A glove senses how its wearer's index finger bends. A jointed splint inside it follows the finger's links along the thumb side; this member goes with the middle link, between the second joint and the end joint. One glove is made.

Measured from the second joint's axis toward the tip:
- At 0: a shaft is fixed in it for good, by a spigot 3 mm across, and must turn with it.
- At 29 mm: the next member's shaft turns in it, journal 4.00 mm across and 1.35 long, shared with a washer 9 mm across and 0.25 thick.
- At 10.5 mm: an M3 standoff for a sensor's carrier, shank hole 4.2 mm.
- It has to move with the finger, which is about 18 mm from back to palm here, without a strap. The finger must slip in tip first, and knit is drawn over the outside.

Following the finger is the real task, since a flat strip would just slide along the skin. Two wings, folded from the same sheet, reach 11 mm across the finger's back and palm, 18 mm apart. The far side stays open, so other sizes of finger can still be fitted by bending them a little.

They are 7 mm wide and stand from 13 to 20 mm, between the joints; the washer at the outer joint begins at 24.5. The bends have a 3 mm inner radius, which is easy on finger and knit. The wings' free ends need the same care: square corners in 1 mm sheet can scratch the finger and catch the knit. So their four corners are rounded to 2 mm in the cut outline, and all edges are smoothed before the strip is folded.

The sheet is 1 mm aluminium 5052: with the washer it leaves 0.1 mm of end play on the journal. It is laser-cut and folded. The three holes are drilled in a jig afterwards, because their spacing sets how truly the splint's joints lie on the wearer's. The outer eye is 4.03 mm; the inner hole is 3 mm, for a spigot that is riveted over.

The part in FreeCAD (millimetres):

```python
"""Splint middle strip."""

import math

import FreeCAD as App
import Part
from FreeCAD import Vector

LENGTHS = (52, 29, 27)
STRIP_T = 1
STRIP_W = 10
WINGS, WING_R = [((29, 37), 20, 11), ((13, 20), 18, 11), ((9, 16), 16, 9)], 3  # a pair clasps each of the wearer's links: from and to, the room between them, their length
WING_CORNER_R = 2  # at the wings' free ends, which lie between skin and knit; all edges are smoothed before folding
PLATE_L = 25
EYE_D = 4.03
SPIGOT_D = 3
TAB_W = 10
LONG_TAB, SHORT_TAB = (32, TAB_W, PLATE_L), (24.5, 8.5, 18.5)  # far end, width there, screw
CLINCH_HOLE_D = 4.2
TAB_SIZES = [LONG_TAB, LONG_TAB, SHORT_TAB]


def strip_holes(k):
    """For the shaft's spigot; and but for the last strip, the next joint's eye and the standoff of its tab."""
    return [(0, SPIGOT_D), *([(LENGTHS[k], EYE_D), (LENGTHS[k] - TAB_SIZES[k + 1][2], CLINCH_HOLE_D)] if k < 2 else [])]


def strip_outline(k):
    """The flat of a strip, as far as the bends of its wings."""
    (start, end), room, _ = WINGS[k]
    length = LENGTHS[k] if k < 2 else end
    r = STRIP_W / 2
    slot = Part.Wire([
        Part.LineSegment(Vector(0, -r, 0), Vector(length, -r, 0)).toShape(),
        Part.Arc(Vector(length, -r, 0), Vector(length + r, 0, 0), Vector(length, r, 0)).toShape(),
        Part.LineSegment(Vector(length, r, 0), Vector(0, r, 0)).toShape(),
        Part.Arc(Vector(0, r, 0), Vector(-r, 0, 0), Vector(0, -r, 0)).toShape(),
    ])
    flat = Part.Face(slot).extrude(Vector(0, 0, STRIP_T))
    width = room - 2 * WING_R
    return flat.fuse(Part.makeBox(end - start, width, STRIP_T, Vector(start, -width / 2, 0)))


k = 1

(start, end), room, leg = WINGS[k]
strip = strip_outline(k)
for x, d in strip_holes(k):
    strip = strip.cut(Part.makeCylinder(d / 2, STRIP_T + 2, Vector(x, 0, -1)))

# one wing's bend and leg, seen along the strip
y = room / 2 - WING_R
inner, outer = WING_R, WING_R + STRIP_T
c = math.sqrt(0.5)
profile = Part.Wire([
    Part.LineSegment(Vector(start, y, 0), Vector(start, y, STRIP_T)).toShape(),
    Part.Arc(
        Vector(start, y, STRIP_T),
        Vector(start, y + outer * c, -WING_R + outer * c),
        Vector(start, y + outer, -WING_R),
    ).toShape(),
    Part.LineSegment(Vector(start, y + outer, -WING_R), Vector(start, y + outer, -leg)).toShape(),
    Part.LineSegment(Vector(start, y + outer, -leg), Vector(start, y + inner, -leg)).toShape(),
    Part.LineSegment(Vector(start, y + inner, -leg), Vector(start, y + inner, -WING_R)).toShape(),
    Part.Arc(
        Vector(start, y + inner, -WING_R),
        Vector(start, y + inner * c, -WING_R + inner * c),
        Vector(start, y, 0),
    ).toShape(),
])
wing = Part.Face(profile).extrude(Vector(end - start, 0, 0))
strip = strip.multiFuse([wing, wing.mirror(Vector(0, 0, 0), Vector(0, 1, 0))]).removeSplitter()

corners = [e for e in strip.Edges if abs(e.CenterOfMass.z + leg) < 1e-3 and abs(e.Length - STRIP_T) < 1e-3]
strip = strip.makeFillet(WING_CORNER_R, corners)

result = strip
Part.show(result)
```
